A moving contact arm feeds the building's load through a flexible lead. The part wanted here takes the current from the end of that lead to the load cable's lug, 200 A continuously.

Datum: the arm's shaft axis; u up, v toward the door; mm.
- Lead end: a flat copper sleeve, 25 wide, 7 high and 18 long, brazed on a face at v 55 that looks to the rear, from u 32 to 50.
- The lead's loop moves below and behind that face and reaches up to u 74.
- Lug: foot 24 × 21.5 on a face at v 5 toward the door, M8 at u 95.5.
- Insulating housing: side walls 27 apart, end wall at u 116.8. It offers two M4 screws at u 110.5, 12 apart, and a key on the left wall at u 56, 5.4 wide and 2.3 high.
- 6,000 pieces a year, indoors.

The two joints lie 50 mm apart in depth with a moving loop between them, so the bar goes round the loop. Two opposite bends make a Z: a foot under the lug, a riser, and a shelf over the lead's end.

The riser occupies u 76 to 80, which leaves 2 mm to the loop. The shelf is 4 mm thick, from v 55 to 59, and runs down to u 32, so the whole sleeve has metal to be brazed on.

The material is ETP copper, 26.4 × 4 mm, cut, bent with 4 mm inner radii and silver plated. It carries 1.9 A/mm², and 2.0 at the 2 mm deep notch for the housing's key. The width leaves 0.3 mm to each side wall.

Both clamping screws sit beyond the lug, at the bar's tail. There their 4.5 mm holes take nothing from the section that carries current.

The part in FreeCAD (millimetres):

```python
"""Load bar. Reaches round the flexible lead's loop."""

import FreeCAD as App
import Part
from FreeCAD import Vector

CLEAR = {3: 3.4, 4: 4.5, 5: 5.5, 6: 6.6}  # clearance holes by thread
POLE_PITCH = 30
BARRIER = 3
BAR_PLAY = 0.3
BAR_W, BAR_T = POLE_PITCH - BARRIER - 2 * BAR_PLAY, 4  # located between the barriers; 1.9 A/mm2 at 200 A
LOAD_V = 5  # face of the bar that the lug sits on
LOAD_LUG_U = 95.5
LOAD_RISER_U, LOAD_NOSE, LOAD_KEY_U, BAR_KEY = 80, (32, 59), 56, (6, 2)
LUG_HOLE = 8.4
BAR_SCREW, BAR_SCREW_AT, BAR_SCREW_PITCH = (4, 16), 15, 12  # thread and length; from the lug's middle; across the bar
SCREWED_TAIL = 21


def corners(shape, points):
    """The edges across the bar at these points of its section."""
    return [e for e in shape.Edges if any(e.CenterOfMass.distanceToPoint(Vector(u, v, 0)) < 0.001 for u, v in points)]


def hole(diameter, u, v, w=0):
    """A hole through the bar, down from the face at v."""
    return Part.makeCylinder(diameter / 2, BAR_T, Vector(u, v - BAR_T, w), Vector(0, 1, 0))


LOAD_PATH = [(LOAD_LUG_U + SCREWED_TAIL, LOAD_V), (LOAD_RISER_U, LOAD_V), (LOAD_RISER_U, LOAD_NOSE[1]), LOAD_NOSE]
path = LOAD_PATH
# the strip's other face
other = [
    (path[0][0], path[0][1] - BAR_T),
    (path[1][0] - BAR_T, path[1][1] - BAR_T),
    (path[2][0] - BAR_T, path[2][1] - BAR_T),
    (path[3][0], path[3][1] - BAR_T),
]
seat = (LOAD_LUG_U + BAR_SCREW_AT, LOAD_V)
key = (LOAD_KEY_U, LOAD_NOSE[1])

section = [Vector(u, v, -BAR_W / 2) for u, v in [*path, *other[::-1], path[0]]]
bar = Part.Face(Part.makePolygon(section)).extrude(Vector(0, 0, BAR_W))
bar = bar.makeFillet(BAR_T, corners(bar, [path[1], other[2]]))  # inside of the bends
bar = bar.makeFillet(2 * BAR_T, corners(bar, [other[1], path[2]]))  # outside of the bends

bar = bar.cut(hole(LUG_HOLE, LOAD_LUG_U, LOAD_V))
for w in (-BAR_SCREW_PITCH / 2, BAR_SCREW_PITCH / 2):
    bar = bar.cut(hole(CLEAR[BAR_SCREW[0]], *seat, w))
corner = Vector(key[0] - BAR_KEY[0] / 2, key[1] - 1.5 * BAR_T, -BAR_W / 2)
bar = bar.cut(Part.makeBox(BAR_KEY[0], 3 * BAR_T, BAR_KEY[1], corner))

result = bar
Part.show(result)
```
